This piece hangs a welding torch's clamp arm from a collision mount on a robot. The mount's face is the datum: 54 mm across, with a 20 mm centring hole 3.5 deep, four M4 threads on a 43 mm circle at 45°, and a 4 mm dowel 21.5 mm from the axis, standing 5 mm proud. The arm is a flat bar 16 thick and 38 high. One side of it lies on the mount's axis, centred 54 mm below the datum. Seen with the arm in front of that axis, it runs out to the left, away from the mount's dowel, and droops by 6° that way. Two M6 screws 20 mm apart across its height and two 4 mm dowels 20 mm apart along it fix the arm. The mount lets go at 8 N m, so no steady load exceeds that. The torch must return to the same place after a repair. Yearly number: 1,500.

Nearly all of this is round, so it is turned from 6061-T6: a flange 54 mm across and 6 thick, and a 32 mm stem down to 76 mm, just past the arm's lower edge where it crosses the stem. The M4 heads clear the stem by 2 mm.

A 19.96 mm pilot centres it on the mount. The dowel only has to set the angle, so it gets a slot 4.04 mm wide, open at the rim; a round hole would fight the pilot.

For the arm, half the stem is milled away over its last 46 mm, which puts the flat exactly on the axis. The two M6 threads and the two dowel holes, 5 mm deep, are turned by 6°, so the droop is built in and needs no setting. At an M6 hole the half-round section sees 8,000 / 540 = 15 MPa, so the mount gives way long before the stem bends.

CAD program (CadQuery, mm):

```python
"""Torch stem."""

from math import cos, radians, sin
import cadquery as cq


def polar(r, angle):
    return r * cos(radians(angle)), r * sin(radians(angle))


def bolt_circle(pcd, count, start=0):
    return [polar(pcd / 2, start + k * 360 / count) for k in range(count)]


SLIP = 0.04
CLEAR = {2: 2.4, 3: 3.4, 4: 4.5, 6: 6.6, 8: 9, 10: 11}
STEM_D, STEM_LEN, STEM_FLANGE, STEM_FLANGE_T, STEM_FLAT, STEM_SCREWS = 32, 76, 54, 6, 46, bolt_circle(43, 4, 45)
ARM_DROOP = 6
ARM_Z = -54
ARM_SCREWS = (-10, 10)
PILOT_D = 20
PILOT_H = 3
HOLDER_PIN = 4
HOLDER_PIN_IN = 5
STEM_PIN = (21.5, 0)
ARM_PINS = (-10, 10)
STEM_SLOT_X = STEM_PIN[0] - 0.5
STEM_SLOT_W = HOLDER_PIN + SLIP

STEM_HOLES, STEM_DOWELS = [polar(z, 90 + ARM_DROOP) for z in ARM_SCREWS], [polar(x, ARM_DROOP) for x in ARM_PINS]
STEM_TOP = cq.Workplane("XY")
STEM_FACE = cq.Workplane("XZ", origin=(0, 0, ARM_Z))


def stem_blank():
    shank = cq.Workplane("XY").circle(STEM_D / 2).extrude(-STEM_LEN).faces("<Z").edges().chamfer(1)
    flange = cq.Workplane("XY").circle(STEM_FLANGE / 2).extrude(-STEM_FLANGE_T).edges("%CIRCLE").chamfer(0.5)
    pilot = cq.Workplane("XY").circle((PILOT_D - SLIP) / 2).extrude(PILOT_H).faces(">Z").edges().chamfer(0.5)
    return flange.union(shank).union(pilot)


flat = cq.Workplane("XY", origin=(0, -STEM_D, -STEM_LEN)).box(
    STEM_FLANGE, STEM_D, STEM_FLAT, centered=(True, False, False)
)

stem = (
    stem_blank()
    .cut(flat)
    .copyWorkplane(STEM_TOP)
    .pushPoints(STEM_SCREWS)
    .hole(CLEAR[4], STEM_FLANGE_T)
    # a slot for the dowel, which only clocks the stem on its pilot
    .copyWorkplane(STEM_TOP)
    .center(STEM_FLANGE / 2, 0)
    .slot2D(2 * (STEM_FLANGE / 2 - STEM_SLOT_X) + STEM_SLOT_W, STEM_SLOT_W)
    .cutBlind(-STEM_FLANGE_T)
    .copyWorkplane(STEM_FACE)
    .pushPoints(STEM_HOLES)
    .hole(6, STEM_D)
    .copyWorkplane(STEM_FACE)
    .pushPoints(STEM_DOWELS)
    .hole(HOLDER_PIN, HOLDER_PIN_IN)
)

result = stem
```
